- 400 a year, for the base of an industrial robot.
- Covers a service port in the side of the cast base and leads a bundle of hoses in. A grease drain lies behind it, so it must come off with hand tools.
- Datum: centre of the port, x across, y up.
- The port is 170 × 112 mm, in a flat face about 218 × 170 mm, with M6 threads at (±95, ±65).
- The hoses pass a snap-in gland at (-10, -8). It needs a 63 mm hole, its front flange is 88 mm across, and its catches close 4.1 mm behind the front face.
- An M5 thread is wanted at (68, 40), shut by a screw until it is used.
- Load: only the tug of the hoses. Dust and weld spatter outside.

The gland settles the thickness. Its catches close 4.1 mm behind the front face, so a 4 mm plate is held with 0.1 mm of play. A thinner sheet would let it rattle, and a thicker one would keep it from snapping in. Hot-rolled 4 mm sheet may be about 0.2 mm over, and paint adds to that, so not every plate cut to this drawing would take the gland. The sheet must measure 3.9 to 4.0 mm before it is cut, and a circle of 88 mm round the gland's hole must be masked on both faces when the plate is painted.

I laser-cut the plate from S235, 214 × 156 mm with 6 mm corners. That covers the port by 22 mm on every side and stays on the flat face. Four 7 mm holes take M6 screws, so a fitter can lift the plate off to reach the drain.

The gland's 63 mm hole sits at (-10, -8), and the whole flange bears on metal. The M5 thread at (68, 40) is cut straight into the plate, with five turns in 4 mm. It stands clear of the gland's flange.

The model, in build123d:

```python
"""Port plate."""

import math
from collections import namedtuple
from build123d import *

CLEAR = {3: 3.4, 4: 4.5, 5: 5.5, 6: 6.6, 8: 9, 10: 11, 12: 13.5, 16: 17.5, 20: 22, 24: 26}


def polar(radius, angle):
    return radius * math.cos(math.radians(angle)), radius * math.sin(math.radians(angle))


def ring(circle, count, first=0):
    return tuple(polar(circle / 2, first + k * 360 / count) for k in range(count))


def grid(dx, dy, x=0, y=0):
    return tuple(dict.fromkeys((x + a * dx / 2, y + b * dy / 2) for a in (-1, 1) for b in (-1, 1)))


def oblong(x0, x1, y0, y1, r=0):
    return (x0, y0, r), (x1, y0, r), (x1, y1, r), (x0, y1, r)


GLAND_AT = (-10, -8)
PORT_SPARE = ((68, 40),)
PORT_HOLES, REAR_HOLES = grid(190, 130), grid(420, 194) + grid(140, 194)
LOW_PADS, HIGH_PADS = ((470, -140), (568, -128), (405, -160)), ((965, -75), (965, 50))
LOW_CLAMP, HIGH_CLAMP, CLAMP_SLANT = (420, -66), (1105, 15), 7
NEAR_PAD_HOLES = grid(40, 40)
SERVICE_HOLES = grid(0, 64)
CLAMP_M = 5
CLAMP_HOLES = grid(0, 88)
TRAY_W = 174
TRAY_H = 118
TRAY_WALL = 10
TRAY_HOLES = grid(156, 100) + grid(0, 104)
SOCKET_AT, SIGNAL_AT, RELEASE_AT = (-20, 0), (-130, 0), (135, 0)   # on the connector plate
SOCKET_HOLES, SIGNAL_HOLES, RELEASE_HOLES, SERVICE_CAP_HOLES = grid(130, 32), grid(28, 28), grid(60, 120), grid(84, 60)


def rounded(corners):
    """Corners (x, y, radius) as (start, middle, end) of each arc; a sharp corner is one point."""
    out = []
    for before, corner, after in zip(corners[-1:] + corners[:-1], corners, corners[1:] + corners[:1]):
        p, radius = Vector(*corner[:2]), corner[2] if len(corner) > 2 else 0
        if not radius:
            out.append((p,))
            continue
        a, b = (Vector(*before[:2]) - p).normalized(), (Vector(*after[:2]) - p).normalized()
        half = math.acos(a.dot(b)) / 2
        out.append((p + a * radius / math.tan(half), p + (a + b).normalized() * (radius / math.sin(half) - radius), p + b * radius / math.tan(half)))
    return out


def outline(corners, plane=Plane.XY):
    """A sketch of lines and corner arcs."""
    arcs = rounded(tuple(corners))
    with BuildSketch(plane) as sketch:
        with BuildLine():
            for arc, following in zip(arcs, arcs[1:] + arcs[:1]):
                if len(arc) == 3:
                    ThreePointArc(*arc)
                if (arc[-1] - following[0]).length > 1e-6:
                    Line(arc[-1], following[0])
        make_face()
    return sketch.sketch


def shifted(points, dx, dy):
    return tuple((x + dx, y + dy, *rest) for x, y, *rest in points)


Flat = namedtuple("Flat", "t corners holes threads windows", defaults=((), ()))
SLANTED_HOLES = ring(2 * CLAMP_HOLES[1][1], 2, 90 + CLAMP_SLANT)
SHELF_HOLES = grid(60, 0, SOCKET_AT[0], -76)
SERVICE_CAP_AT, SERVICE_GROMMET, ELBOW_CLAMP = (72, 0), (22, [(345, 12)]), (152, 72)
TRAY_RIM, TRAY_MOUTH = (oblong(by - TRAY_W / 2, TRAY_W / 2 - by, by - TRAY_H / 2, TRAY_H / 2 - by, r) for by, r in ((2, 8), (2 + TRAY_WALL, 14)))
FLAT = {
    "Connector plate": Flat(4, oblong(-224, 224, -108, 108, 8), ((7, REAR_HOLES), (22, [SIGNAL_AT]), (5.5, SHELF_HOLES)),
                            ((4, shifted(SOCKET_HOLES, *SOCKET_AT) + shifted(SIGNAL_HOLES, *SIGNAL_AT) + shifted(RELEASE_HOLES, *RELEASE_AT)),),
                            (shifted(oblong(-56, 56, -18, 18, 3), *SOCKET_AT), shifted(oblong(-23, 23, -53, 53, 3), *RELEASE_AT))),
    "Port plate": Flat(4, oblong(-107, 107, -78, 78, 6), ((7, PORT_HOLES), (63, [GLAND_AT])), ((5, PORT_SPARE),)),
    "Board cover": Flat(3, TRAY_RIM, ((CLEAR[4], TRAY_HOLES),)),
    "Lower clamp plate": Flat(5, ((386, -180, 8), (588, -144, 8), (588, -108, 8), (448, -10, 8), (396, -10, 8)), ((9, LOW_PADS),), ((CLAMP_M, shifted(SLANTED_HOLES, *LOW_CLAMP)),)),
    "Upper clamp plate": Flat(5, ((946, -94, 8), (1128, -66, 8), (1128, 72, 8), (946, 68, 8)), ((9, HIGH_PADS),), ((CLAMP_M, shifted(SLANTED_HOLES, *HIGH_CLAMP)),)),
    "Elbow clamp plate": Flat(6, ((-33, -33, 6), (33, -33, 6), (48, 44, 15), (174, 14, 6), (174, 128, 6), (110, 128, 10), (-33, 56, 10)), ((6.6, NEAR_PAD_HOLES),), ((CLAMP_M, shifted(CLAMP_HOLES, *ELBOW_CLAMP)),)),
    "Service plate": Flat(6, ((-14, -122, 6), (232, -122, 6), (232, -72, 6), (370, -72, 6), (370, 47, 6), (-14, 47, 6)), ((9, SERVICE_HOLES), SERVICE_GROMMET, (6, grid(50, 70, 190, -5) + grid(40, 70, 285, -5))),
                          ((4, shifted(SERVICE_CAP_HOLES, *SERVICE_CAP_AT)),)),
}
name = "Port plate"

plate = FLAT[name]
with BuildPart() as part:
    with BuildSketch():
        add(outline(plate.corners))
        for window in plate.windows:
            add(outline(window), mode=Mode.SUBTRACT)
        for d, points in plate.holes + plate.threads:
            with Locations(*points):
                Circle(d / 2, mode=Mode.SUBTRACT)
    extrude(amount=plate.t, dir=(0, 0, 1))

result = part.part
```
